In the focus drive of a pair of opera glasses, a turning sleeve has to be held lengthwise in a fixed plate by a piece at its rear end, 2000 a year. From the sleeve's 12 mm rear face, the datum, the sleeve has an M8 × 0.5 socket 4.3 mm deep, and the plate, 1.3 mm thick with a 9 mm hole and a rear face flat to 13.5 mm, follows with 0.05 mm of end play. A 5.9 mm rod slides through; its 7.2 mm ribs must be stopped 4 mm ahead of the datum and the plate it carries 5.15 mm behind, each with up to 300 N, and a 50 N push on the rod should not turn the drive back through its greased helix of 4 mm lead and 6.65 mm mean diameter.

One turned piece does all of it: thread, journal, thrust flange and both stops. It is C360 brass, with thread, journal, thrust face and bore cut in one chucking.

The 8.95 mm journal is 1.35 mm long, which gives the plate its 0.05 mm of end play. The flange is 12 mm across, inside the flat face. Its friction acts at a mean radius of 5.25 mm and, with the helix's own, stops the drive from running back once friction exceeds about 0.075. Grease should give around 0.1; that is to be tested.

The 6 mm bore leaves the rod free, while its ribs meet the spigot's end at 4 mm. At the thread relief, the thinnest section, 300 N gives about 24 MPa. The head ends at 5.15 mm as the other stop. Two flats on it take an 8 mm spanner, for tightening the thread with locking compound.

The model, in CadQuery:

```python
"""Bush. Turns with the sleeve, holds it lengthwise in the middle bridge, and is the stop both ways."""

import cadquery as cq

FRONT_T = 2
MIDDLE_T = 1.5
BEARING_D = 9
SPOT_DEEP = 0.2
RECESS = 0.5
PLAY, END_PLAY = 0.05, 0.05  # on the diameter of journals and guides; lengthwise on the focus sleeve
CLEAR = 0.3  # between faces that must not meet
RELIEF, RELIEF_DEEP = 1, 0.4  # behind a thread
BARREL_L = 33
COLLAR_H = 3.5
SHOULDER_D = 12  # thrust faces of sleeve and bush, one on each side of the middle bridge
BUSH_THREAD, BUSH_SPIGOT_L, BUSH_BORE, BUSH_FLANGE_T = 8, 4, 6, 0.8
BUSH_HEAD_D, BUSH_FLATS = 9.5, 8  # for an 8 mm spanner
BARREL_AT = FRONT_T - RECESS
MIDDLE_AT = BARREL_AT + BARREL_L - RECESS
COLLAR_AT = MIDDLE_AT + MIDDLE_T
EYE_BRIDGE_AT = COLLAR_AT + COLLAR_H + CLEAR
BUSH_AT = MIDDLE_AT + SPOT_DEEP - END_PLAY
BUSH_JOURNAL_L, BUSH_H = COLLAR_AT - BUSH_AT, EYE_BRIDGE_AT - BUSH_AT

head = (
    cq.Workplane("XY", origin=(0, 0, BUSH_JOURNAL_L))
    .circle(BUSH_HEAD_D / 2)
    .extrude(BUSH_H - BUSH_JOURNAL_L)
    .intersect(cq.Workplane("XY").box(BUSH_FLATS, BUSH_HEAD_D + 2, 4 * BUSH_H))
)

bush = (
    cq.Workplane("XY", origin=(0, 0, -BUSH_SPIGOT_L))
    .circle(BUSH_THREAD / 2)
    .extrude(BUSH_SPIGOT_L - RELIEF)
    .faces("<Z")
    .edges()
    .chamfer(RELIEF_DEEP)
    .faces(">Z")
    .workplane()
    .circle(BUSH_THREAD / 2 - RELIEF_DEEP)
    .extrude(RELIEF)
    .faces(">Z")
    .workplane()
    .circle((BEARING_D - PLAY) / 2)
    .extrude(BUSH_JOURNAL_L)
    .faces(">Z")
    .workplane()
    .circle(SHOULDER_D / 2)
    .extrude(BUSH_FLANGE_T)
    .union(head)
    .faces(">Z")
    .workplane(origin=(0, 0, 0))
    .hole(BUSH_BORE)
)

result = bush
```
